- Closes the rear of a servo motor; holds the rear bearing, the resolver and two receptacles. Distances run rearward from its front joint.
- Motor body: 92 mm square, 110 mm across its rounded corners; bore 76 mm, four M5 threads in the corners on a 98 mm circle, 80 × 2 mm O-ring.
- Winding head: 68.4 mm across, reaches 2 mm in.
- Bearing 15 × 35 × 11 mm from 8 mm, free to slide; behind it a wave spring, 2 mm high at 90 N. Radial load 73 N.
- Resolver: flange 37 × 3.5 mm, seated at 24.5 mm, turned for alignment, then locked by three M3 clamps.
- Shaft tail at 52.5 mm.
- Receptacles: 26 mm square, 35 mm high, 30 mm apart, M2.5 screws on 19.8 mm squares; top within 95 mm of the axis.
- Phase and sensor leads pass separately; one M4 earth point.
- Rear cover: 77.9 mm spigot, M4 screws, O-ring.
- IP65. 1,000 yearly.

The wiring needs a closed room behind the bearing, wider than its own mouth. A sand core makes that cheaply at 1,000 a year, so this is an A356 sand casting, 55.5 mm long to enclose the shaft tail.

A 5 mm wall carries a 45 mm hub, bored to 35 mm for the bearing and to 37 mm for the resolver, with a 3.5 mm web between. Three lobes on the hub take the clamp screws, and a fourth takes the earth screw. The resolver's recess is 3.3 mm deep from the lobe tips, so its flange stands 0.2 mm proud and every clamp presses on it.

Two 8 mm holes in the wall, 25 mm apart, separate phase and sensor leads. The chamber is 82 mm across with a flat roof 36 mm above the axis. The pad's top is at 47 mm, which leaves metal under the blind M2.5 threads. The long M5 screws are sunk 6 mm, so that the cover closes over them.

CAD program (CadQuery, mm):

```python
"""Rear housing.

z = 0 is its front joint. z runs forward, so distances rearward are negative; y is up.
"""

import math
import cadquery as cq

FRAME = 92
CORNER_D = 110
TIE_CIRCLE = 98
TIE_HOLE = 5.5
LEAD_IN = 0.5
ROOT_R = 0.4  # turned inside corners
SPIGOT_L = 3
SPIGOT_PLAY = 0.04
O_RING_D = 80
O_GROOVE_W, O_GROOVE_DEPTH = 2.7, 1.5
CAST_R = 3
STATOR_SEAT_D = 76
REAR_L = 55.5
PAD_W, PAD_L, PAD_H, PAD_R, PAD_BLEND_R = 77, 42, 1, 2, 3
PAD_Z, SOCKET_PITCH = -28.5, 30
PAD_TOP = FRAME / 2 + PAD_H
SOCKET_HOLE, SOCKET_THREAD_L, SOCKET_DRILL_L = 16, 6, 7.5
RECESS_D, WALL_Z, WALL_T = 71, -7, 5
CHAMBER_D, CHAMBER_ROOF, CHAMBER_END = 82, 36, -46
COVER_SEAT_D, COVER_SEAT_L = 78, 6
REAR_BEARING = (15, 35, 11)  # 6202, sealed, sliding in an H6 seat
REAR_BEARING_Z = -8
SPRING_ROOM = 2
SPRING_SHOULDER_D = 28
SPRING_SEAT_Z = REAR_BEARING_Z - REAR_BEARING[2] - SPRING_ROOM
REAR_HUB_D, LOBE_D = 45, 10
RESOLVER_SEAT_Z, RESOLVER_RECESS_DEPTH = -24.5, 3.3  # the resolver's flange stands 0.2 proud of the hub, so that the clamps always meet it first
REAR_HUB_END = RESOLVER_SEAT_Z - RESOLVER_RECESS_DEPTH
CLAMP_RADIUS, CLAMP_START, CLAMP_THREAD_L, CLAMP_DRILL_L = 22.5, 30, 8, 10
HEEL_D, HEEL_H = 50, 0.5  # the hub's face is sunk inside this circle, so that each clamp can tip from the resolver onto its heel
EARTH_RADIUS, EARTH_ANGLE, EARTH_THREAD_L, EARTH_DRILL_L = 29, 210, 8, 11
LEAD_RADIUS, LEAD_HOLE, POWER_ANGLE, SIGNAL_ANGLE = 29.5, 8, 115, 65
TIE_SINK_D, TIE_SINK_DEPTH = 9, 6
COVER_SCREW_RADIUS, COVER_SCREW_START, COVER_THREAD_L, COVER_DRILL_L = 48, 34, 9, 12
RESOLVER_D = 37
BASE_HOLES = 19.8
BASE_SCREW = 2.5


def polar(radius, angle):
    return radius * math.cos(math.radians(angle)), radius * math.sin(math.radians(angle))


def round_piece(points):
    """A round piece from the (radius, z) corners of its section; a third number rounds that corner."""
    section = cq.Sketch().polygon([p[:2] for p in (*points, points[0])])
    for u, v, radius in (p for p in points if len(p) == 3):
        section = section.reset().vertices(cq.selectors.NearestToPointSelector((u, v, 0))).fillet(radius)
    return cq.Workplane("XZ").placeSketch(section.reset()).revolve(360, (0, 0, 0), (0, 1, 0))


def spigot(diameter, z, way):
    """Corners of a spigot that stands on the face at z, from its tip to its root."""
    r, tip = diameter / 2, z + way * SPIGOT_L
    return [(r - LEAD_IN, tip), (r, tip - way * LEAD_IN), (r, z, ROOT_R)]


REAR_FRONT_BORE = [(RECESS_D / 2 + LEAD_IN, SPIGOT_L), (RECESS_D / 2, SPIGOT_L - LEAD_IN), (RECESS_D / 2, WALL_Z, ROOT_R),
                   (REAR_BEARING[1] / 2 + LEAD_IN, WALL_Z), (REAR_BEARING[1] / 2, WALL_Z - LEAD_IN),
                   (REAR_BEARING[1] / 2, SPRING_SEAT_Z, ROOT_R), (SPRING_SHOULDER_D / 2, SPRING_SEAT_Z)]
RESOLVER_RECESS = [(HEEL_D / 2, REAR_HUB_END), (HEEL_D / 2 - HEEL_H, REAR_HUB_END + HEEL_H),
                   (RESOLVER_D / 2 + LEAD_IN, REAR_HUB_END + HEEL_H), (RESOLVER_D / 2, REAR_HUB_END + HEEL_H + LEAD_IN),
                   (RESOLVER_D / 2, RESOLVER_SEAT_Z, ROOT_R), (SPRING_SHOULDER_D / 2, RESOLVER_SEAT_Z)]
COVER_SEAT = [(COVER_SEAT_D / 2 + LEAD_IN, -REAR_L), (COVER_SEAT_D / 2, -REAR_L + LEAD_IN), (COVER_SEAT_D / 2, -REAR_L + COVER_SEAT_L)]
TIE_PLACES = [polar(TIE_CIRCLE / 2, 45 + 90 * k) for k in range(4)]
COVER_PLACES = [polar(COVER_SCREW_RADIUS, COVER_SCREW_START + 90 * k) for k in range(4)]
CLAMP_PLACES = [polar(CLAMP_RADIUS, CLAMP_START + 120 * k) for k in range(3)]
EARTH_PLACE = polar(EARTH_RADIUS, EARTH_ANGLE)
LEAD_PLACES = [polar(LEAD_RADIUS, POWER_ANGLE), polar(LEAD_RADIUS, SIGNAL_ANGLE)]
SOCKET_SIDE = {"power": -SOCKET_PITCH / 2, "signal": SOCKET_PITCH / 2}
BASE_PLACES = [(i * BASE_HOLES / 2, j * BASE_HOLES / 2) for i in (1, -1) for j in (1, -1)]
PAD_SCREW_PLACES = [(side + u, PAD_Z + v) for side in SOCKET_SIDE.values() for u, v in BASE_PLACES]
TAP_DRILL = {2.5: 2.05, 3: 2.5, 4: 3.3, 5: 4.2}


def tapped_hole(size, thread_l, drill_l):
    """A blind tapped hole with its drill point, from z = 0 downward."""
    core = TAP_DRILL[size] / 2
    return round_piece([(0, 0), (size / 2, 0), (size / 2, -thread_l), (core, -thread_l), (core, -drill_l),
                        (0, -drill_l - core * math.tan(math.radians(20)))])


def rear_face(z):
    """Places on a face that looks rearward."""
    return lambda x, y: cq.Location((x, y, z), (180, 0, 0))


def pad_blends():
    """The cast fillets between the sides of the pad and the corner rounds."""
    side, reach = PAD_W / 2 + PAD_BLEND_R, CORNER_D / 2 + PAD_BLEND_R
    high = math.sqrt(reach ** 2 - side ** 2)
    plane = cq.Workplane("XY", origin=(0, 0, PAD_Z))
    length = PAD_L / 2 - PAD_R
    return (
        plane.polyline([(side, high), (PAD_W / 2 - 2, high), (0.85 * side, 0.85 * high)]).close()
        .extrude(length, both=True)
        .cut(plane.moveTo(side, high).circle(PAD_BLEND_R).extrude(length, both=True))
        .mirror("YZ", union=True)
    )


def wiring_chamber():
    """The cored room behind the bearing wall, round the hub and its lobes and under the pad."""
    floor = WALL_Z - WALL_T
    chamber = round_piece([(0, -REAR_L), *COVER_SEAT, (CHAMBER_D / 2, CHAMBER_END), (CHAMBER_D / 2, floor, CAST_R), (0, floor)])
    roof = (
        cq.Workplane("YZ")
        .polyline([(CHAMBER_ROOF, floor + 1), (CHAMBER_ROOF, CHAMBER_END + CAST_R),
                   (CHAMBER_D / 2 + 1, CHAMBER_END - CAST_R), (CHAMBER_D / 2 + 1, floor + 1)])
        .close()
        .extrude(CHAMBER_D / 2, both=True)
    )
    plane = cq.Workplane("XY", origin=(0, 0, floor))
    hub = plane.circle(REAR_HUB_D / 2).extrude(REAR_HUB_END - floor)
    for x, y in (*CLAMP_PLACES, EARTH_PLACE):
        lobe = (
            plane.pushPoints([(0.7 * x, 0.7 * y)])
            .slot2D(0.6 * math.hypot(x, y) + LOBE_D, LOBE_D, math.degrees(math.atan2(y, x)))
            .extrude(REAR_HUB_END - floor)
        )
        hub = hub.union(lobe)
    chamber = (
        chamber.cut(roof).cut(hub)
        .edges("|Z")
        .filter(lambda e: abs(math.hypot(e.Center().x, e.Center().y) - REAR_HUB_D / 2) < 0.01 and abs(e.Center().y) > 0.01)
        .fillet(CAST_R)
    )
    hub_root = chamber.faces(">Z").val().innerWires()[0].Edges()
    return chamber.newObject(hub_root).fillet(1.5)


rear = (
    cq.Workplane("XY").rect(FRAME, FRAME).extrude(-REAR_L)
    .intersect(cq.Workplane("XY").circle(CORNER_D / 2).extrude(-REAR_L))
)
pad_plane = cq.Workplane("XZ", origin=(0, PAD_TOP, PAD_Z))
pad = pad_plane.rect(PAD_W, PAD_L).extrude(PAD_TOP - CHAMBER_ROOF).edges("|Y").fillet(PAD_R)
front_spigot = round_piece([(0, SPIGOT_L), *spigot(STATOR_SEAT_D - SPIGOT_PLAY, 0, 1), (O_RING_D / 2, 0), (O_RING_D / 2, -1), (0, -1)])
bore = round_piece([(0, SPIGOT_L), *REAR_FRONT_BORE, *RESOLVER_RECESS[::-1], (0, REAR_HUB_END)])
o_groove = cq.Workplane("XY").circle(O_RING_D / 2 + O_GROOVE_W).circle(O_RING_D / 2).extrude(-O_GROOVE_DEPTH)
lead_holes = cq.Workplane("XY", origin=(0, 0, WALL_Z)).pushPoints(LEAD_PLACES).circle(LEAD_HOLE / 2).extrude(-WALL_T - 2)
socket_holes = (
    pad_plane.pushPoints([(side, 0) for side in SOCKET_SIDE.values()])
    .circle(SOCKET_HOLE / 2)
    .extrude(PAD_TOP - CHAMBER_ROOF + 4)
)

rear = (
    rear.union(pad)
    .union(pad_blends())
    .union(front_spigot)
    .cut(wiring_chamber())
    .cut(bore)
    .cut(o_groove)
    .cut(lead_holes)
    .faces("<Z").workplane(origin=(0, 0, -REAR_L))
    .pushPoints(TIE_PLACES)
    .cboreHole(TIE_HOLE, TIE_SINK_D, TIE_SINK_DEPTH)
    .cut(socket_holes)
)

cover_hole = tapped_hole(4, COVER_THREAD_L, COVER_DRILL_L).val()
for p in COVER_PLACES:
    rear = rear.cut(cq.Workplane(obj=cover_hole.moved(rear_face(-REAR_L)(*p))))
clamp_hole = tapped_hole(3, CLAMP_THREAD_L, CLAMP_DRILL_L).val()
for p in CLAMP_PLACES:
    rear = rear.cut(cq.Workplane(obj=clamp_hole.moved(rear_face(REAR_HUB_END + HEEL_H)(*p))))
earth_hole = tapped_hole(4, EARTH_THREAD_L, EARTH_DRILL_L).val()
rear = rear.cut(cq.Workplane(obj=earth_hole.moved(rear_face(REAR_HUB_END)(*EARTH_PLACE))))
pad_screw_hole = tapped_hole(BASE_SCREW, SOCKET_THREAD_L, SOCKET_DRILL_L).val()
for x, z in PAD_SCREW_PLACES:
    rear = rear.cut(cq.Workplane(obj=pad_screw_hole.moved(cq.Location((x, PAD_TOP, z), (-90, 0, 0)))))

result = rear
```
